- Passes the drive between two parallel gear shafts in the side of a robot's wrist.
- The shafts are 100 mm apart and this gear runs midway. Both carry 25-tooth gears of module 2, from 84 to 104 mm off the wrist's middle plane.
- It turns on a fixed 12 mm pin with a shoulder at 84; a washer closes the pin's end just beyond 104.
- Two 6001 bearings (12 x 28 x 8) fit on the pin between them.
- Torque passed on: up to 43 N m, reversing, at about 2,500 rpm.
- The gear pocket is 86 mm wide and filled with grease.
- 300 a year.

Gears of 25 teeth stand 50 mm to each side, so the idler must have 25 teeth too. It is 54 mm across the tips and 20 mm wide like its mates.

Each mesh pushes with 43 / 0.025 = 1.7 kN. On an idler both pushes point the same way, so the bearings carry 3.4 kN between them. That is why there are two, set at the ends as far apart as the width allows. Every tooth is also bent one way and then the other in each turn, which calls for hobbed and case-hardened 16MnCr5.

The bearing seats are 28 mm across and 8 mm deep, 0.012 mm under size. The outer rings are therefore tight in the gear, and the inner rings slide onto the pin. A 4 mm land of 24 mm bore keeps the bearings apart. From seat to tooth root there is still 8.5 mm of metal, enough that pressing the rings in doesn't disturb the teeth.

The part in CadQuery (millimetres):

```python
"""Idler."""

import math
import cadquery as cq

TIGHT = 0.012
BACKLASH = 0.12  # off each tooth


def polar(radius, angle):
    return (radius * math.cos(math.radians(angle)), radius * math.sin(math.radians(angle)))


def flank(module, count, pressure=20, backlash=BACKLASH):
    """(radius, half the tooth's angle) up one flank of an involute tooth."""
    pitch = module * count / 2
    base, root, tip = pitch * math.cos(math.radians(pressure)), pitch - 1.25 * module, pitch + 1.05 * module

    def involute(r):
        angle = math.acos(min(base / r, 1))
        return math.tan(angle) - angle

    half = (math.pi * module / 2 - backlash) / (2 * pitch) + involute(pitch)
    radii = [base + (tip - base) * share for share in (0, 0.1, 0.3, 0.6, 1)]
    return [(r, half - involute(r)) for r in [root] + radii]


def hobbed(blank, module, count, start, end):
    """Takes away the gaps that the hob cuts; the first tooth points along +x."""
    side = flank(module, count)
    near = [polar(r, math.degrees(half)) for r, half in side]
    far = [polar(r, 360 / count - math.degrees(half)) for r, half in side]
    middle = 180 / count
    gap = (
        cq.Workplane("XY", origin=(0, 0, start))
        .moveTo(*near[0])
        .lineTo(*near[1])
        .spline(near[2:], includeCurrent=True)
        .lineTo(*polar(side[-1][0] + module, middle))
        .lineTo(*far[-1])
        .spline(far[-2:0:-1], includeCurrent=True)
        .lineTo(*far[0])
        .threePointArc(polar(side[0][0], middle), near[0])
        .close()
        .extrude(end - start)
        .val()
    )
    gaps = cq.Workplane("XY").polarArray(0, 0, 360, count).eachpoint(lambda loc: gap.moved(loc))
    return blank.cut(gaps)


BEARING = (12, 28, 8)  # bore, outside, width

MODULE, COUNT, START, END = 2, 25, 84, 104  # along the cross shafts, from the wrist's middle
TIP_RADIUS = MODULE * (COUNT / 2 + 1)
IDLER_BORE = (BEARING[1] - TIGHT) / 2
CHAMFER = 0.5

# (radius, level)
IDLER = [
    (IDLER_BORE + CHAMFER, START),
    (TIP_RADIUS, START),
    (TIP_RADIUS, END),
    (IDLER_BORE + CHAMFER, END),
    (IDLER_BORE, END - CHAMFER),
    (IDLER_BORE, END - BEARING[2]),
    (12, END - BEARING[2]),
    (12, START + BEARING[2]),
    (IDLER_BORE, START + BEARING[2]),
    (IDLER_BORE, START + CHAMFER),
]

blank = cq.Workplane("XZ").polyline(IDLER).close().revolve(360, (0, 0, 0), (0, 1, 0))

result = hobbed(blank, MODULE, COUNT, START, END)
```
